- This part carries a gear case 53 mm above a lift's top plate and surrounds the shaft coupling between them.
- Datum: shaft axis x = y = 0, lower face z = 0, front +x.
- Coupling: 30 across, from z 12 to 47, above a bearing retainer 42 across. Its clamp screws, at z 17.5 and 41.5, are tightened from the front.
- Top plate: four M5 threads at x -41.5 and 13.5, y ±42; two 4 mm dowels at x -14, y ±42, standing 4 proud.
- Gear case on top: four M4 screws enter it from below at x ±17, y ±19, heads 7 across and 4 high. A ring 38.04 across stands 2 below the case and must centre it. The case must seat on its own face. Its shaft comes down through the ring, 10 across, with a circlip 16.2 across at z 50 to 51.
- A sheet cover closes the front at x 24.5, held by two M5 screws at y ±36.5, z 15.5.
- Load: up to 3.8 N m about the shaft, plus a 0.73 kg motor centred about 94 behind it.
- Room air; 200 needed yearly.

The shafts must stay in line while the front stays open for a key. I mill one block of 6061-T6, open to the front, so no joint lies between the two seats.

The room is 64 wide and 48 high. It clears the coupling by 17 each side and 1 above, and passes the case's screw heads. The 5 mm roof left over it carries the gear case. Behind the room stands an 18 mm wall, thick enough for the rear M5 screws and stiff under the motor's overhang.

The base is 100 wide to take the screws at y ±42, and the sides slope in to 70 at the top. The screw heads sit 20 above the base, in counterbores open from above.

The ring's seat is 38.07 across, 0.03 of play, and 2.1 deep. The spare 0.1 ensures that the case rests on the roof and not on the ring. Anodising leaves the fits masked.

The part in CadQuery (millimetres):

```python
"""Coupling housing."""

import math
import cadquery as cq

PITCH = {2: 0.4, 3: 0.5, 4: 0.7, 5: 0.8, 6: 1}
CLEAR = {2: 2.2, 3: 3.4, 4: 4.5, 5: 5.5, 6: 6.6}
COUNTERBORE = {2: 4.2, 3: 6.5, 4: 7.5, 5: 10, 6: 11}
LEAD_IN = 0.3
REAM_STOCK, REAM_PAST = 0.2, 1  # the drill before a reamer is so much smaller, and goes so much deeper
SLIP = 0.03
TIGHT = 0.04
DOWEL_D = 4
DOWEL_ROOM = 4.5
COLUMN_BACK = -50
HOUSING_W, HOUSING_TOP_W, HOUSING_H, HOUSING_KNEE = 100, 70, 53, 23
HOUSING_HOLES = [(x, y) for x in (-41.5, 13.5) for y in (-42, 42)]
HOUSING_DOWELS = [(-14, y) for x, y in HOUSING_HOLES[:2]]  # they line the gear case's shaft up with the one below
HOUSING_SEAT = 20  # height of the screws' seats
LAND_Z, LAND_OUT = 28, 1  # a land blunts the feather edge where each counterbore leaves the slope
HOUSING_LANDS = [(x, y + math.copysign(LAND_OUT, y)) for x, y in HOUSING_HOLES]
ROOM_W, ROOM_R, ROOF_T, ROOF_BORE = 64, 8.5, 5, 22
ACCESS_TAP = 7.7
ACCESS_HOLES = [(y, 15.5) for y in (-36.5, 36.5)]
CASE_SIDE = 49
CASE_HALF = CASE_SIDE / 2
CASE_HOLES = [(x, y) for x in (-17, 17) for y in (-19, 19)]
CAP_D = 38
CAP_PILOT = 2
CAP_SEAT_D = CAP_D + TIGHT + SLIP  # in the coupling housing
CAP_END_ROOM = 0.1  # under the ring, so that the case seats on its own face
CAP_SEAT_DEEP = CAP_PILOT + CAP_END_ROOM
ORIGIN = (0, 0, 0)


def tap(work, points, d, depth):
    """Blind threads, drilled three pitches deeper."""
    work = work.pushPoints(points).hole(d, depth)
    return work.pushPoints(points).hole(d - PITCH[d], depth + 3 * PITCH[d])


def ream(work, points, d, depth):
    work = work.pushPoints(points).hole(d, depth)
    return work.pushPoints(points).hole(round(d - REAM_STOCK, 1), depth + REAM_PAST)


def housing_outline():
    side = [(HOUSING_W / 2, 0), (HOUSING_W / 2, HOUSING_KNEE), (HOUSING_TOP_W / 2, HOUSING_H)]
    return [*side, *[(-y, z) for y, z in reversed(side)]]


# the coupling's room, open to the front
room = (
    cq.Workplane("XY")
    .box(ROOM_W / 2 + CASE_HALF, ROOM_W, HOUSING_H - ROOF_T, centered=(False, True, False))
    .edges("|Z and <X")
    .fillet(ROOM_R)
    .translate((-ROOM_W / 2, 0, 0))
)

housing = (
    cq.Workplane("YZ", origin=(COLUMN_BACK, 0, 0))
    .polyline(housing_outline())
    .close()
    .extrude(CASE_HALF - COLUMN_BACK)
    .cut(room)
)
housing = (
    housing.faces(">Z")
    .workplane(origin=ORIGIN)
    .hole(CAP_SEAT_D, CAP_SEAT_DEEP)
    .faces(">Z")
    .edges("%CIRCLE")
    .chamfer(LEAD_IN)
)
housing = (
    housing.faces(">Z")
    .workplane(origin=ORIGIN)
    .hole(ROOF_BORE)
    .pushPoints(CASE_HOLES)
    .hole(CLEAR[4])
    .pushPoints(HOUSING_HOLES)
    .cboreHole(CLEAR[5], COUNTERBORE[5], HOUSING_H - HOUSING_SEAT)
    .pushPoints(HOUSING_LANDS)
    .hole(COUNTERBORE[5], HOUSING_H - LAND_Z)
)
housing = tap(housing.faces(">X").workplane(origin=ORIGIN), ACCESS_HOLES, 5, ACCESS_TAP)
housing = ream(housing.faces("<Z").workplane(origin=ORIGIN), HOUSING_DOWELS, DOWEL_D + SLIP, DOWEL_ROOM)

result = housing
```
